Three of these carry the fingers of an air gripper and slide radially by 10 mm. Radii are from the gripper's axis with the jaws open; heights are from the jaw's underside.

- Guide: aluminium grooves centred at 3, 7.5 and 12, flanks 15°, 1.07 wide at the bottom, 26 across, lands 19 apart. Above 14.3 the slot is 18.4 wide. It ends at radius 60.
- Drive: a T-head 14 wide and 3 thick on a neck 7 wide and 6 long, behind which the arm is 14 wide again. Its outer face passes radius 18.5 at height 18.4 and leans outward going down, 35.6° from the axis.
- A fixed cover reaches radius 20.25, underside at 18.7.
- Fingers: face at 21; M6 at radii 37 and 57 with seats for 10 mm sleeves, 4 deep.
- A switch at radius 51 looks up from below. It needs a steel target 7 long, adjustable over 9.5 by screws.
- Loads: 900 N of outward grip at height 40, 667 N upward at the fingers, and up to 1,640 N upward from the T-head.

Make 1,800 a year, interchangeable.

The jaw slides under load in hard aluminium grooves and takes a sliding T-head, so it is milled from 16MnCr5, case-hardened and blackened. Grinding the rib flanks and sleeve seats after hardening makes the jaws interchangeable.

Each side has three ribs, 25.6 across. Only the outer 1.6 of a flank bears. Further in it leans 10° instead of 15° and falls away, so the grinding wheel leaves no ridge.

The slanted slot is 14.5 wide and 3.2 deep. Its 0.2 of play is enough to leave it as hardened. Lips 5.5 thick pull the jaw back in and end in blunt noses of 1.5.

The inner 13 mm steps down by 2.6 to slide under the cover with 0.3 clear. The finger pad is the remaining 32.

A channel 12.5 wide, 7 high and 16.5 long in the outer end holds the switch target. Behind it a web 4.5 thick carries the M2.5 adjusting thread.

The model, in FreeCAD:

```python
"""Base jaw. x runs outward from its inner end, which stands at radius 18 with the jaws open; z runs up from its underside."""

import FreeCAD as App
import Part
from FreeCAD import Vector
from math import atan, degrees, radians, sin, tan

JAW_STROKE = 10
BACKLASH = 0.25  # a hook crosses the play of its slot before the jaw follows
WEDGE_THROW = JAW_STROKE + BACKLASH
PISTON_STROKE = 14.3  # the slides lean 35.6 degrees from the axis
WEDGE_SLOPE = WEDGE_THROW / PISTON_STROKE
WEDGE_ANGLE = degrees(atan(WEDGE_SLOPE))
POINT = tan(radians(31))  # height of a drill's point over its radius
M2_5 = (2.5, 0.45, 2.05)
M6 = (6, 1, 5)
JAW_H, JAW_W, JAW_END_R = 21, 18, 63
JAW_L = 45
JAW_R = JAW_END_R - JAW_L
PAD_L, PAD_STEP, PAD_EDGE = 32, 2.6, 0.25
FINGER_END, FINGER_PITCH, SLEEVE_D, SLEEVE_DEPTH, SLEEVE_LEAD = 6, 20, 10, 4, 0.4  # seats for centring sleeves 10 h6
FINGER_X = (JAW_L - FINGER_END - FINGER_PITCH, JAW_L - FINGER_END)
FINGER_THREAD, FINGER_DRILL = 12, 13.5  # the inner hole; the outer one runs into the cam's channel
RIB_FIRST, RIB_PITCH, RIB_COUNT, RIB_TIP, RIB_ANGLE, RIB_ROOT_W, RIB_OVER_W = 3, 4.5, 3, 1.1, 15, 18.6, 25.6
RIB_Z = [RIB_FIRST + k * RIB_PITCH for k in range(RIB_COUNT)]
RIB_SHOULDER = 14  # where the rib roots step in to the jaw's width
RIB_BEARING_Y, RIB_RELIEF_ANGLE = 11.2, 10  # inside its bearing band a flank leans less and falls away, so the wheel runs out and leaves no ridge
RIB_LEAD = 0.4  # lead-in at the inner end
CHANNEL_W, CHANNEL_H = 12.5, 7
CHANNEL_L, CHANNEL_RELIEF_D, CHANNEL_RELIEF_IN = 16.5, 3, 1  # corner reliefs let the cam go right to the end
WEDGE_W = 14
SLIDE_TOP_R = 18.5  # where the pushing face meets the top of the jaw's step
HOOK_T, LIP_T, NECK_W = 3, 5.5, 7  # T-head, the jaw's lips behind it, the neck between them
LIP_NOSE, LIP_CORNER = 1.5, 1.5  # the lips end blunt, this thick, where the hook takes them with the jaws open
SLIDE_PLAY = 0.2
HOOK_SIDE_PLAY = 0.25
CAM_Z = 3.5
CAM_SCREW_T = 2.6
SPINDLE_WEB, SPINDLE_ROOM_L, SPINDLE_ROOM_W, SPINDLE_ROOM_H = 4.5, 8.5, 4, 5.3  # the thread runs through a web into a pocket
SPINDLE_ROOM_X = JAW_L - CHANNEL_L - SPINDLE_WEB - SPINDLE_ROOM_L / 2


def hole(*steps, lead):
    """A hole to subtract, along -z: (diameter, depth) steps, a chamfered mouth, and a drill's point."""
    r = steps[0][0] / 2
    pieces = [Part.makeCone(r, r + lead, lead, Vector(0, 0, -lead))]
    top = lead
    for d, depth in steps:
        pieces.append(Part.makeCylinder(d / 2, depth - top, Vector(0, 0, -depth)))
        top = depth
    tip = POINT * d / 2
    pieces.append(Part.makeCone(0, d / 2, tip, Vector(0, 0, -top - tip)))
    return pieces[0].multiFuse(pieces[1:]).removeSplitter()


def rib_half(y):
    """Half the thickness of a rib at y from the jaw's middle."""
    return RIB_TIP / 2 + (RIB_OVER_W / 2 - y) * tan(radians(RIB_ANGLE))


RIB_BASE = 2 * rib_half(RIB_BEARING_Y) + (2 * RIB_BEARING_Y - RIB_ROOT_W) * tan(radians(RIB_RELIEF_ANGLE))  # thickness of a relieved rib at its root


def ribbed(top):
    """The section of a jaw: (y, z) points."""
    root, tip = RIB_ROOT_W / 2, RIB_OVER_W / 2
    rib = [(root, RIB_BASE / 2), (RIB_BEARING_Y, rib_half(RIB_BEARING_Y)), (tip, rib_half(tip))]
    half = [(root, 0)]
    for z in RIB_Z:
        half += [(y, z - h) for y, h in rib] + [(y, z + h) for y, h in reversed(rib)]
    half += [(root, RIB_SHOULDER), (JAW_W / 2, RIB_SHOULDER), (JAW_W / 2, top)]
    return half + [(-y, z) for y, z in reversed(half)]


# The pushing face of the wedge: x down the slope, z out of the wedge
JAW_SLIDE = App.Placement(Vector(SLIDE_TOP_R - JAW_R, 0, JAW_H - PAD_STEP), App.Rotation(Vector(0, 1, 0), 90 - WEDGE_ANGLE))
SLOT_W, SLOT_T, GAP_W = WEDGE_W + 2 * HOOK_SIDE_PLAY, HOOK_T + SLIDE_PLAY, NECK_W + 2 * HOOK_SIDE_PLAY
LIP_END = (SLOT_T + LIP_NOSE) / WEDGE_SLOPE - (SLIDE_TOP_R - JAW_R) / sin(radians(WEDGE_ANGLE))  # down the slope to the lips' noses


def slide_box(length, width, height, top=0):
    """A box centred on the slide, reaching down from top along the slide's z."""
    return Part.makeBox(length, width, height, Vector(-length / 2, -width / 2, top - height))


section = [Vector(0, y, z) for y, z in ribbed(JAW_H)]
jaw = Part.Face(Part.makePolygon(section + section[:1])).extrude(Vector(JAW_L, 0, 0))

# Lead-in: both sides of the inner end are chamfered, round the ribs
end_edges = [e for e in jaw.Edges if abs(e.CenterOfMass.x) < 1e-5 and 1e-5 < e.CenterOfMass.z < JAW_H - 1e-5]
jaw = jaw.makeChamfer(RIB_LEAD, end_edges)

# The inner end steps down to pass under the cover
step = Part.makeBox(2 * (JAW_L - PAD_L), JAW_W, PAD_STEP, Vector(PAD_L - JAW_L, -JAW_W / 2, JAW_H - PAD_STEP))
jaw = jaw.cut(step).removeSplitter()
jaw = jaw.makeChamfer(PAD_EDGE, [e for e in jaw.Edges if e.CenterOfMass.z > JAW_H - 1e-5])

# Slanted T-slot for the wedge hook, and the room for its hub behind the lips; the slot cutter leaves its corners sharp
slot = slide_box(2 * JAW_L, SLOT_W, SLOT_T)
gap = slide_box(2 * JAW_L, GAP_W, JAW_L)
hub_room = slide_box(2 * JAW_L, SLOT_W, JAW_L, -SLOT_T - LIP_T)
# Blunt noses on the lips
noses = slide_box(2 * LIP_END, SLOT_W, LIP_T, -SLOT_T)
corners = [e for e in noses.Edges if abs(e.CenterOfMass.z + SLOT_T + LIP_T / 2) < 1e-5]
noses = noses.makeFillet(LIP_CORNER, corners)
for tool in (slot, gap, hub_room, noses):
    jaw = jaw.cut(tool.transformed(JAW_SLIDE.toMatrix())).removeSplitter()

# Finger holes: M6 with seats for centring sleeves
finger_hole = hole((SLEEVE_D, SLEEVE_DEPTH), (M6[0], FINGER_THREAD), (M6[2], FINGER_DRILL), lead=SLEEVE_LEAD)
for x in FINGER_X:
    jaw = jaw.cut(finger_hole.translated(Vector(x, 0, JAW_H)))
jaw = jaw.cut(Part.makeCylinder(M6[0] / 2, JAW_H - CHANNEL_H, Vector(FINGER_X[1], 0, CHANNEL_H)))

# Channel for the switch cam, the thread of its spindle, and the pocket behind that
jaw = jaw.cut(Part.makeBox(2 * CHANNEL_L, CHANNEL_W, CHANNEL_H, Vector(JAW_L - CHANNEL_L, -CHANNEL_W / 2, 0)))
for side in (-1, 1):
    relief = Vector(JAW_L - CHANNEL_L + CHANNEL_RELIEF_IN, side * (CHANNEL_W / 2 - CHANNEL_RELIEF_IN), 0)
    jaw = jaw.cut(Part.makeCylinder(CHANNEL_RELIEF_D / 2, CHANNEL_H, relief))

r = SPINDLE_ROOM_W / 2
x0, x1 = SPINDLE_ROOM_X - SPINDLE_ROOM_L / 2 + r, SPINDLE_ROOM_X + SPINDLE_ROOM_L / 2 - r
y0, y1 = CAM_SCREW_T - r, CAM_SCREW_T + r
room = Part.Wire([
    Part.LineSegment(Vector(x0, y0, 0), Vector(x1, y0, 0)).toShape(),
    Part.Arc(Vector(x1, y0, 0), Vector(x1 + r, CAM_SCREW_T, 0), Vector(x1, y1, 0)).toShape(),
    Part.LineSegment(Vector(x1, y1, 0), Vector(x0, y1, 0)).toShape(),
    Part.Arc(Vector(x0, y1, 0), Vector(x0 - r, CAM_SCREW_T, 0), Vector(x0, y0, 0)).toShape(),
])
jaw = jaw.cut(Part.Face(room).extrude(Vector(0, 0, SPINDLE_ROOM_H)))
jaw = jaw.cut(Part.makeCylinder(M2_5[0] / 2, JAW_L - CHANNEL_L - SPINDLE_ROOM_X, Vector(SPINDLE_ROOM_X, CAM_SCREW_T, CAM_Z), Vector(1, 0, 0)))

result = jaw.removeSplitter()
Part.show(result)
```
